The first thing to enter the ground on this plough is a replaceable point, and it takes the hits from stones and roots. 500 a year with the ploughs, and spares on top.

It lies in a channel 25.4 mm deep and 30 mm high, open on the land side, that rises to the rear at 16.5 degrees. Distances run along the channel from the tip. The point is supported from below from 174 to about 309 mm and again around 495 mm, where the support ends at about 516. One M12 screw presses on it from above at 370 mm. Nothing blocks the channel at the back.

A root can push straight back on the tip with 6.75 kN. The farmer should get long use from each piece and be able to reset it in the field with one spanner.

A plain bar that slides forward as it wears is the simplest answer to long life. It is 42CrMo4, 25.4 mm wide and 28.6 high, which fills the channel's depth and leaves 1.5 mm above. The bar is bought quenched and tempered to about 30 HRC, and only needs sawing.

Both ends are cut at 30 degrees to the bar, parallel to each other. Turned over end for end, the bar again has its point at the bottom, so there is a second fresh tip.

Each long face is 637 mm. The rear support ends at 516, which leaves about 120 mm to wear off in all.

The root's push has 1.9 kN across the bar, 174 mm ahead of the first support. That gives 96 MPa in bending. The push along the bar acts at its lower edge and adds 36, so the underside sees about 132 MPa at that support, still little for this steel. Along the bar, 6.5 kN is held by friction alone, so the screw must clamp with at least 22 kN at a coefficient of 0.15. It presses between the two supports, and 22 kN there bends the bar to about 245 MPa under the screw. That is the highest stress in the bar, about a third of the steel's yield strength. There are no notches to weaken the bar or limit its positions.

The part in FreeCAD (millimetres):

```python
"""Chisel. Pointed at both ends; it is pushed forward as it wears, then turned round.

X runs to the rear along the bar, from 24.7 mm behind the tip; Z runs up from the middle of the bar's height.
"""

from math import radians, tan

import FreeCAD as App
import Part
from FreeCAD import Vector

INCH = 25.4
CHISEL_L = 637
CHISEL_H = 28.575
CHISEL_MITRE = 60
length = CHISEL_L
width = INCH
height = CHISEL_H

slant = height / 2 * tan(radians(CHISEL_MITRE))

profile = Part.makePolygon([
    Vector(-slant, -width / 2, -height / 2),
    Vector(length - slant, -width / 2, -height / 2),
    Vector(length + slant, -width / 2, height / 2),
    Vector(slant, -width / 2, height / 2),
    Vector(-slant, -width / 2, -height / 2),
])

result = Part.Face(profile).extrude(Vector(0, width, 0))
Part.show(result)
```
